Yearly need: 60. The part joins the bottom of a motor-driven leg to its floor joint.

Zero is the axis of the joint's cross pin. The leg's end plate sits 90 mm above it, with a central spigot 36 mm across and 5 mm high, and four M12 clearance holes at 26 mm each side across the pin and 40 mm each side along it. The pin is 38 mm in diameter where it is supported, and its heads clamp over 110 mm. Between the supports swings a knuckle head 54 mm wide with a 50 mm radius. Its neck leaves square to the pin, 75 mm in diameter, but flattened to the same 54 mm for the first 64 mm from the pin's axis.

The leg pushes and pulls along its axis with up to 49.5 kN, reversing all day, while it pitches about the pin. Parked, it leans 28 degrees from square to the neck, away from it; from there it pitches up to 21 degrees further away and 33 back. Indoors, dry.

Two ears on a solid base do this, milled from a sawn block of C45. The slot is 60 mm wide, 3 mm clear of the knuckle on each side. Its floor lies 55 mm from the pin, 5 mm clear of the head, and has 10 mm corner radii where the ears bend against the base. The slot is open at the sides for the neck, which stays 14 mm clear of the floor even with the leg 5 degrees past square toward it. The ears end about 20 mm short of where the neck widens.

That leaves ears 25 mm thick. At peak force the pin presses on them with 49,500 / (2 x 38 x 25) = 26 MPa. The ears are rounded to 42 mm radius, which leaves 23 mm of steel beside the hole. Both holes are bored in line so the pin doesn't bind.

The base is 35 mm thick. A 36 mm recess centres it on the end plate, and four M12 threads, 22 mm deep, take the pull at 12.4 kN each. They are blind and end inside the base.

The part in CadQuery (millimetres):

```python
"""Foot fork."""

import cadquery as cq

BREAK = 0.5
PITCH = {3: 0.5, 4: 0.7, 5: 0.8, 6: 1, 8: 1.25, 10: 1.5, 12: 1.75, 16: 2, 20: 2.5, 24: 3}


def grid(xs, ys):
    return [(x, y) for x in xs for y in ys]


EAR_D = 38
FORK_X, FORK_Y, FORK_GAP, FORK_ROOT, FORK_EDGE = 84, 110, 60, 10, 2
FOOT_FORK_L = 90
FOOT_THROAT = 55
FORK_SCREWS = grid((-26, 26), (-40, 40))
PILOT_D, PILOT_H = 36, 5


def bored(body, face, d, depth):
    """A seat with a lead-in at its mouth."""
    return (
        body.faces(face).workplane(origin=(0, 0, 0)).hole(d, depth)
        .faces(face).edges("%CIRCLE").edges(cq.selectors.RadiusNthSelector(0)).chamfer(BREAK)
    )


def tapped(body, face, points, d, depth):
    """A thread at its major diameter; the core hole runs on for two pitches."""
    pitch = PITCH[d]
    core = round(d - pitch + 0.01, 1)
    return (
        body.faces(face).workplane(origin=(0, 0, 0)).pushPoints(points).hole(d, depth)
        .faces(face).workplane(origin=(0, 0, 0)).pushPoints(points).hole(core, depth + 2 * pitch)
    )


def fork(width, across, gap, length, throat, root, ear):
    """Two ears on a base with a pilot; it is held by four screws from behind."""
    body = (
        cq.Workplane("XZ")
        .moveTo(-width / 2, 0)
        .lineTo(-width / 2, length)
        .lineTo(width / 2, length)
        .lineTo(width / 2, 0)
        .threePointArc((0, -width / 2), (-width / 2, 0))
        .close()
        .extrude(across / 2, both=True)
        .faces("<Y or >Y").edges().chamfer(FORK_EDGE)
    )
    slot = (
        cq.Workplane("YZ")
        .center(0, -root)
        .rect(gap, 2 * throat + 2 * root)
        .extrude(width, both=True)
        .edges("|X").fillet(root)
    )
    body = body.cut(slot)
    body = bored(body, ">Y", ear, across / 2)
    body = bored(body, "<Y", ear, across / 2)
    body = bored(body, ">Z", PILOT_D, PILOT_H + 1)
    return tapped(body, ">Z", FORK_SCREWS, 12, 22)


FOOT_FORK = (FORK_X, FORK_Y, FORK_GAP, FOOT_FORK_L, FOOT_THROAT, FORK_ROOT, EAR_D)

result = fork(*FOOT_FORK)
```
